- Covers the cable that runs down an open groove in the thigh's sliding bar, so that nothing can catch it.
- Datum: knee axis, y up the bar; x = 0 on the groove's middle, which lies 11 mm to the side of that axis; z = 0 on the groove's floor.
- Groove: 16 mm wide and 11 mm deep. It has its full width from y = 50; below that it rounds off into another channel.
- A cable clamp begins at y = 165.
- The bar's face at z = 11 slides under the link plate, so nothing may reach it.
- Cable: a loose bundle about 4.3 mm thick. It is laid in the groove first, and its contacts are drawn along the groove later.
- No load but handling; indoor use, wiped clean, in sight when the leg is set long.
- 200 a year.

The cable is already in place when the duct arrives, so the duct is a channel with its open side on the groove's floor. Both ends are open too, which lets the contacts pass.

It is 15.6 mm wide, 0.2 mm clear on each side, so it drops in after painting and can be bonded. Walls of 1.2 mm leave 13.2 × 6.8 mm inside, ample for a 4.3 mm bundle and its contacts. At 8 mm high it stays 3 mm below the sliding face.

It runs from y = 51 to 164, which is 1 mm short of the clamp and 1 mm past the groove's rounded end.

With no load to carry and 200 a year, PA12 laser sintered from powder needs no tool, and it takes paint.

The part in FreeCAD (millimetres):

```python
"""Thigh duct."""

import FreeCAD as App
import Part
from FreeCAD import Vector

SLIDE_PLAY = 0.2
GROOVE_W = 16
DUCT_START, DUCT_END, DUCT_H, DUCT_WALL = 51, 164, 8, 1.2  # the cable's contacts pass through it

DUCT_HALF = GROOVE_W / 2 - SLIDE_PLAY

length = DUCT_END - DUCT_START
duct = Part.makeBox(2 * DUCT_HALF, length, DUCT_H, Vector(-DUCT_HALF, DUCT_START, 0))
duct = duct.cut(Part.makeBox(2 * (DUCT_HALF - DUCT_WALL), length, DUCT_H - DUCT_WALL, Vector(DUCT_WALL - DUCT_HALF, DUCT_START, 0)))

result = duct.removeSplitter()
Part.show(result)
```
